- Closes the tail of a plotter's sliding arm and takes the pull of its drive belt.
- Datum: midway between the two arm rods, z up, x toward the carriage.
- Rods: Ø8 h6 at y ±25, z 0, ending at x -9. They must be held parallel and without play.
- A separate belt anchor stands behind this part. Its nose, 14.6 wide and 8 high, reaches forward through it, between z -18.35 and -10.35.
- The belt pulls the anchor toward the carriage with up to 60 N. This part must hold it back and set its distance over 4.5 mm, by hand tool, acting at y ±11, z -13.35.
- At the end of travel the two carriage plates meet this part at x 5, z 5 to 10 and z -25 to -20, with 40 N in all.
- Fitted last, over the rods' free ends. One per machine, 50 a year.

The belt tries to drag this block along the rods, so the rods must stop it and not clamp friction. Both seats run in from the carriage side and end in a cone at x -8.5, on which the rods' chamfered ends bottom. Slit clamps with two M3 screws each then take out the play.

The wall is 5 thick, 70.4 wide and 45.5 high. Two set screws push the anchor back and load it with 30 N each, 14 from the rods' axes: 420 N·mm. Above and below the window, 37 × 5 mm of wall is left, which gives about 3 MPa. It is printed in PETG on the wall's face, so this stress runs within the layers. The rod seats stand upright and are reamed in one jig.

The set screws run in M3 inserts fitted from behind. The belt's pull presses each insert onto a shoulder, so it cannot creep out. The window guides the anchor's nose with 0.2 of clearance.

The part in build123d (millimetres):

```python
"""Rear block. It bottoms on the rods' ends. Its window guides the anchor, which two screws push back to tension the belt."""

from build123d import *

M3_CLEAR = 3.4
M3_INSERT_D, M3_INSERT_L = 4, 4  # heat-set inserts
NUT_T, WASHER_T, WASHER_D, NUT_FLANGE_D = 2.4, 0.5, 7, 8  # ISO 4032, ISO 7089 and DIN 6926, M3
LEAD_IN = 0.4  # chamfer at the mouth of seats
PRINT_GAP = 0.2  # between printed faces that pass each other
ROD_D = 8
ROD_LIP, ROD_NECK = 1.5, 6  # a seat ends in a cone, which takes the belt's pull off the clamp
ARM_ROD_Y = 25
BASE_ROD_Z = 22
CLAMP_L, CLAMP_R = 10, 6.5
CLAMP_IN, CLAMP_OUT = -11.9, 10.2  # 1.5 of wall beside the outer screw
CLAMP_SCREWS = (-8.8, 7)
CLAMP_EAR = 8.5
CLAMP_CROWN = 10
CLAMP_SLIT = 0.8
SEAT_FACE = 5
PLATE_T = 5
RIB_H = 3
POST_L = 25
KEEL_Z = BASE_ROD_Z + SEAT_FACE
LOWER_Z = KEEL_Z + RIB_H + PLATE_T  # the plates' flat faces
UPPER_Z = LOWER_Z + POST_L
ARM_Z = UPPER_Z - SEAT_FACE
BELT_W = 6
IDLER_W = 4
IDLER_HALF = IDLER_W + WASHER_T / 2  # a washer between the two bearings makes the track 6.5 wide
BELT_Z = LOWER_Z + NUT_T + IDLER_HALF  # it crosses under the arm rods
BELT_DROP = BELT_Z - ARM_Z
END_T, END_R = 5, 5
END_HALF = ARM_ROD_Y + CLAMP_OUT
END_Z = (-25, 20.5)
ANCHOR_NOSE = 14.6
ANCHOR_FLOOR = 2
TENSION_Y = 11
SIDES = (-1, 1)
UP = (Align.CENTER, Align.CENTER, Align.MIN)
DOWN = (Align.CENTER, Align.CENTER, Align.MAX)


def span(u0, u1, v0, v1, radius=0, mode=Mode.ADD):
    """A rectangle in the open sketch, by its edges."""
    with Locations(((u0 + u1) / 2, (v0 + v1) / 2)):
        if radius:
            RectangleRounded(abs(u1 - u0), abs(v1 - v0), radius, mode=mode)
        else:
            Rectangle(abs(u1 - u0), abs(v1 - v0), mode=mode)


def seat(at, way, d, depth, through=False, lead=LEAD_IN):
    """A hole in the open part from a face along way, with a lead-in at each mouth."""
    mouth = Plane(at, z_dir=way)
    with Locations(mouth):
        Cylinder(d / 2, depth, align=UP, mode=Mode.SUBTRACT)
    with Locations(mouth, *[Plane(mouth.offset(depth).origin, z_dir=-mouth.z_dir)] * through):
        Cone(d / 2 + lead, d / 2, lead, align=UP, mode=Mode.SUBTRACT)


def stopped_seat(at, way, d, depth, neck, length):
    """A seat that ends in a cone of 45 degrees, and runs on to the given length as a narrower hole."""
    seat(at, way, d, depth)
    with Locations(Plane(at, z_dir=way).offset(depth)):
        Cone(d / 2, neck / 2, (d - neck) / 2, align=UP, mode=Mode.SUBTRACT)
        Cylinder(neck / 2, length - depth, align=UP, mode=Mode.SUBTRACT)


def clamps(rod_u, rod_v=0):
    """Section of the two slit clamps for a pair of rods, before they are bored."""
    with BuildSketch() as pair:
        with Locations((rod_u, rod_v)):
            SlotOverall(2 * CLAMP_CROWN, 2 * CLAMP_R, rotation=90)
            span(CLAMP_IN, CLAMP_OUT, -CLAMP_EAR, CLAMP_EAR)
            span(CLAMP_IN, CLAMP_OUT, -CLAMP_SLIT / 2, CLAMP_SLIT / 2, mode=Mode.SUBTRACT)
        mirror(about=Plane.YZ)
    return pair.sketch


def clamp_holes(rod_u):
    return [s * (rod_u + u) for s in SIDES for u in CLAMP_SCREWS]


def clamp_screw_holes(places):
    """Upright holes through the ears, spot-faced for the screw's washer above and the nut's flange below."""
    with Locations(*places):
        Cylinder(M3_CLEAR / 2, 2 * CLAMP_EAR, mode=Mode.SUBTRACT)
        for s, d, align in ((1, WASHER_D, UP), (-1, NUT_FLANGE_D, DOWN)):
            with Locations((0, 0, s * CLAMP_EAR)):
                Cylinder((d + PRINT_GAP) / 2, CLAMP_CROWN - CLAMP_EAR, align=align, mode=Mode.SUBTRACT)


def end_block():
    """Wall and clamps that both ends share. Origin between the rods, on the face that carries the clamps."""
    with BuildPart() as end:
        with BuildSketch(Plane.YZ):
            span(-END_HALF, END_HALF, *END_Z, END_R)
        extrude(amount=END_T)
        with BuildSketch(Plane.YZ):
            add(clamps(ARM_ROD_Y))
        extrude(amount=CLAMP_L, dir=(-1, 0, 0))
        clamp_screw_holes([(-CLAMP_L / 2, y, 0) for y in clamp_holes(ARM_ROD_Y)])
    return end.part


def anchor_nose(play=0):
    span(-ANCHOR_NOSE / 2 - play, ANCHOR_NOSE / 2 + play, BELT_DROP - BELT_W / 2 - ANCHOR_FLOOR - play, BELT_DROP + BELT_W / 2 + play, 0.5)


with BuildPart() as rear:
    add(end_block())
    with BuildSketch(Plane.YZ):  # window for the anchor
        anchor_nose(PRINT_GAP)
    extrude(amount=END_T, mode=Mode.SUBTRACT)
    for s in SIDES:
        stopped_seat((END_T, s * ARM_ROD_Y, 0), (-1, 0, 0), ROD_D, END_T + CLAMP_L - ROD_LIP, ROD_NECK, END_T + CLAMP_L)
        seat((0, s * TENSION_Y, BELT_DROP), (1, 0, 0), M3_CLEAR, END_T)
        seat((0, s * TENSION_Y, BELT_DROP), (1, 0, 0), M3_INSERT_D, M3_INSERT_L, lead=0.2)  # the belt presses this insert onto its shoulder

result = rear.part
```
